We need a cover for the wire duct in a vacuum pump's base. It also carries the pump's sealed electrical socket.

Measure from the duct's axis. The duct is 22 mm across and opens in the middle of an aluminium flat, 80 mm wide and 60 mm high. The flat has four M4 threads on a 45 mm square. Cooling grooves break into it from 21 mm out on either side, so no seal can reach that far.

The bought socket has a flange 33 mm square and 2.5 mm thick. Its tail is 17.8 mm across and 6 mm long. Four M3 x 6 screws hold it, on a 26 mm square.

Behind the cover is backing vacuum with oil vapour; in front is air, pressing with 0.1 N/mm². Both joints must stay tight through a 100 °C bake. We build 300 pumps a year, with one cover each.

Two joints have to seal here, one to the base and one to the socket, so the plate has a seal room on each face. I mill it from 304 stainless, 56 mm square and 4 mm thick.

The back groove runs from 25 to 32 mm across. That is outside the 22 mm duct and well inside the cooling grooves. The front room is a step round the 18 mm hole, 23.6 mm across, and the socket's tail forms its inner wall. The two rooms don't overlap, so neither thins the plate under the other. Both squeeze their cords by 25%.

The M3 threads go right through. They lie outside both seals, so they open no path to the vacuum. The screws reach only 3.5 mm into them, and stainless holds such a short thread better than aluminium.

The plate has no spigot, so four 90° countersinks centre it on its M4 screws. Air presses on it with only π x 16² x 0.1 = 80 N.

The model, in CadQuery:

```python
"""Socket plate."""

import math
import cadquery as cq

SQUEEZED, GLAND = 0.75, 1.4  # depth and width of a seal's room, in cords
PLATE_W = 56
PLATE_T = 4
PLATE_CORNER = 2
PLATE_BOLT, PLATE_BOLTS_R = 4, math.hypot(22.5, 22.5)
SOCKET_BOLT, SOCKET_BOLTS_R = 3, math.hypot(13, 13)
CLEAR = {3: 3.4, 4: 4.5, 5: 5.5, 6: 6.6, 8: 9}
SEALS = {"Plate seal": (12.5, 2.5), "Socket seal": (9, 2)}  # inside radius and cord


def gland(name):
    """Outer radius and depth of a seal's room."""
    radius, cord = SEALS[name]
    return radius + GLAND * cord, SQUEEZED * cord


groove_r, groove_depth = gland("Plate seal")
socket_r, socket_depth = gland("Socket seal")

groove = (
    cq.Workplane("XY")
    .circle(groove_r)
    .circle(SEALS["Plate seal"][0])
    .extrude(groove_depth)
)

plate = (
    cq.Workplane("XY")
    .box(PLATE_W, PLATE_W, PLATE_T, centered=(True, True, False))
    .edges("|Z")
    .fillet(PLATE_CORNER)
    .cut(groove)
    .copyWorkplane(cq.Workplane("XY", origin=(0, 0, PLATE_T)))
    .cboreHole(2 * SEALS["Socket seal"][0], 2 * socket_r, socket_depth)
    .copyWorkplane(cq.Workplane("XY", origin=(0, 0, PLATE_T)))
    .polarArray(SOCKET_BOLTS_R, 45, 360, 4)
    .hole(SOCKET_BOLT)
    .copyWorkplane(cq.Workplane("XY", origin=(0, 0, PLATE_T)))
    .polarArray(PLATE_BOLTS_R, 45, 360, 4)
    .cskHole(CLEAR[PLATE_BOLT], 2 * CLEAR[PLATE_BOLT], 90)
)

result = plate
```
